When a crew swings out a drone's rotor arm, a catch must snap shut and hold it until two screws are tightened. Design that catch. Datum: its pivot, a Ø4 pin; y points to the catch pin, x toward the arm's tube; mm.

- Catch pin: Ø5 at x 0, y 24. It arrives along y as the arm closes.
- The catch works in a groove 6.3 wide, whose floor is at x 6.5.
- It opens by 13° and must stop by itself at both ends.
- Spring: stainless, Ø9 outside, 7.4 inside, 19 long when free, with 5 working coils; axis at y −28. It stands on a seat at x 9, is 14 long when shut, and pushes the catch's tail away from the tube.
- A thumb opens it, with 15 N at most.
- A 50 N push at the rotor loads the catch with about 380 N.
- Outdoors; 600 a year.

All the functions lie in one plane, so the hook is a 6 mm plate, laser-cut and anodised, with 0.3 mm of play in its groove. Only two features need accuracy: the pivot is reamed to 4.05 mm, and the tooth is milled from that hole to y 26.6. That leaves 0.1 mm behind the catch pin.

A sloping nose lets the arriving pin push the hook aside. The tooth then covers the pin's full width. At 13° it clears the pin by about 1 mm.

A toe meets the groove's floor when shut, and the end of the straight heel meets it when open. A tang keeps the spring in place. The tail reaches 40 mm behind the pivot, so about 11 N at its end opens it.

The shank is 9.2 mm wide. With the pull 7.4 mm off its centre, 380 N gives about 40 MPa, which 7075 carries easily.

The part in build123d (millimetres):

```python
"""Fold hook. From its pivot: ahead, a toe that stops on the groove's floor, and a ramp and a tooth for the catch pin; behind, a thumb pad and a tang inside the spring.

The part's origin is the pivot. HOOK_AT, CATCH_Y, HOOK_FLOOR and HOOK_SPRING_Y are measured from where the tube's axis crosses the face of the arm's joint.
"""

import math
from build123d import *

SLIP = 0.3
HOOK_AT, HOOK_T, HOOK_PIN_D, CATCH_Y, CATCH_D, HOOK_FLOOR, HOOK_RANGE = (-31, -14), 6, 4, 10, 5, -24.5, 13
HOOK_TAIL, HOOK_BACK, HOOK_SPRING_Y, SPRING_SEAT = 40, -12, -42, 2.5
HOOK_TOOTH = CATCH_Y - HOOK_AT[1] + CATCH_D / 2 + 0.1
HOOK_SPRING_D = 9
HOOK_SPRING_FITTED = 14
CUT = Mode.SUBTRACT


def outline(corners):
    """A face from corners (x, y) or (x, y, radius)."""
    face = Face(Wire.make_polygon([c[:2] for c in corners]))
    for x, y, radius in (c for c in corners if len(c) == 3):
        face = face.fillet_2d(radius, [face.vertices().sort_by_distance((x, y, 0))[0]])
    return face if face.normal_at().Z > 0 else -face


def plate(face, thickness):
    """A flat piece, with its mid-plane at z = 0."""
    with BuildPart() as part:
        extrude(face, thickness / 2, both=True)
    return part.part


HOOK_SEAT = HOOK_FLOOR + SPRING_SEAT - HOOK_SPRING_FITTED - HOOK_AT[0]

tooth, nose, shank, spring = HOOK_TOOTH, CATCH_D / 2, -CATCH_D / 2 - SLIP, HOOK_SPRING_Y - HOOK_AT[1]
turn, toe, notch = math.radians(HOOK_RANGE), HOOK_FLOOR - HOOK_AT[0], HOOK_SPRING_D / 2 + 0.6
heel = (toe - HOOK_TAIL * math.sin(turn)) / math.cos(turn)
with BuildSketch() as hook:
    add(outline([(4.5, -5, 3), (toe, 4), (toe, 11, 1), (shank, 16), (shank, tooth, 2), (nose, tooth), (nose, tooth + 2), (-5, tooth + 13, 1.5), (HOOK_BACK, tooth + 7, 4),
                 (HOOK_BACK, -HOOK_TAIL, 2), (heel, -HOOK_TAIL), (heel, spring - notch), (HOOK_SEAT, spring - notch), (HOOK_SEAT, spring - 1.5), (HOOK_SEAT + 4, spring - 1, 0.5),
                 (HOOK_SEAT + 4, spring + 1, 0.5), (HOOK_SEAT, spring + 1.5), (HOOK_SEAT, spring + notch), (heel, spring + notch), (heel, -14)]))
    Circle(HOOK_PIN_D / 2 + 0.025, mode=CUT)

result = plate(hook.sketch, HOOK_T)
```
